In a powered prosthetic knee, two plain hinge pins of 8 mm diameter must be kept from wandering sideways out of their bores, and one of these parts closes each end: four a knee, 1,200 a year. Each pin end has an M4 thread 8.5 mm deep and lies 0.05 mm below the floor of a round recess, 12.5 mm in diameter. One pin's recesses are 2.5 mm deep, and a fixed wall passes them at 1 mm. The other's open in a curved casting, 3.5 mm deep in the middle but only 1.6 mm at the lower front edge, under a soft silicone cover that lies 0.3 mm off the casting. The hinge load stays in the pin, so only slight side forces arrive here; sweat and rain do too, and the workshop must be able to undo the part.

The cap only stops a pin from drifting, so strength hardly counts, while rust and ease of machining do. Stainless 303 turns well from bar.

A 12 mm head covers the 8 mm bore and rests on the recess floor, because the pin's end lies just below it. It is 2.5 mm high. In the curved casting its top then lies 0.9 mm above the recess's lower front edge. The head's rim is chamfered by 0.4 mm and the casting rises towards the middle, so it stands some 0.6 mm out of the casting's curve; the cover's gap takes up 0.3 mm of that, and the soft cover gives way by the other 0.3 mm; beside the passing wall it ends flush and keeps the full 1 mm.

That leaves no height for a hexagon or a deep socket. Two 2 mm holes, 8.4 mm apart, take a pin spanner instead; they pass outside the stem and are drilled in a jig. The M4 stem is 7 mm long, inside the 8.5 mm of thread. Under the head it is necked to 3 mm for 1.5 mm, so that the thread runs out before the head and the head seats flat.

The part in CadQuery (millimetres):

```python
"""Pin cap."""

import cadquery as cq

CAP_D = 12
CAP_H = 2.5
CAP_SHANK = 7
CAP_HOLE_D = 2
CAP_HOLE_R = 4.2
LEAD_IN = 0.4


def turned(profile):
    """A solid of revolution from (diameter, z) corners."""
    return (
        cq.Workplane("XZ")
        .polyline([(d / 2, z) for d, z in profile])
        .close()
        .revolve(360, (0, 0, 0), (0, 1, 0))
    )


def solid_of(profile):
    return turned([(0, profile[0][1]), *profile, (0, profile[-1][1])])


def pin_cap_profile():
    return [
        (3, -CAP_SHANK),
        (4, 0.5 - CAP_SHANK),
        (4, -1.5),
        (3, -1.5),
        (3, 0),
        (CAP_D, 0),
        (CAP_D, CAP_H - LEAD_IN),
        (CAP_D - 2 * LEAD_IN, CAP_H),
    ]


cap = (
    solid_of(pin_cap_profile())
    .faces(">Z")
    .workplane(origin=(0, 0, CAP_H))
    .pushPoints([(CAP_HOLE_R, 0), (-CAP_HOLE_R, 0)])  # for a pin spanner
    .hole(CAP_HOLE_D)
)

result = cap
```
